- Seals the joint between a vacuum's removable dust bin and its fixed fan inlet.
- Datum: end face of the fan inlet, two concentric rims within 33.8 diameter round an opening of 23.3.
- The bin's rear wall stands in front of it with a hole of 23. It leans slightly: the gap is 3.4 at the top of the inlet and 3.7 at the bottom.
- The bin slides past from above at every emptying, led by a ramp; it should go in with a light push.
- Suction of 700 Pa, fine dust, room temperature.
- 100,000 a year, one in each robot.

The gap is uneven and the bin never sits in quite the same place, so the seal has to be soft. Foam closes the gap with little force and costs little, cut from sheet with a steel-rule die.

The ring is 34 outside, to cover both rims, and 23.5 inside, so that it does not stand in the air stream. That leaves a band 5.25 wide.

Thickness is the real choice. At 5 mm the foam is squeezed by 1.3 at the bottom and 1.6 at the top, about a quarter to a third. A 3.5 mm sheet would not touch at the bottom.

It is glued to the fan side, which stays in the robot, so it does not get knocked when the bin is emptied.

The part in build123d (millimetres):

```python
"""Fan gasket."""

from build123d import *

OUTLET_D = 23
SPIGOT_D = 34
FAN_GASKET_T = 5


def disc(d, x=0, y=0):
    return discs(d, [(x, y)])


def discs(d, points):
    with BuildSketch() as sketch:
        with Locations(*points):
            Circle(d / 2)
    return sketch.sketch


def ring(outer, inner, x=0, y=0):
    return disc(outer, x, y) - disc(inner, x, y)


def fan_gasket_outline():
    return ring(SPIGOT_D, OUTLET_D + 0.5)


with BuildPart() as gasket:
    extrude(fan_gasket_outline(), amount=FAN_GASKET_T)

result = gasket.part
```
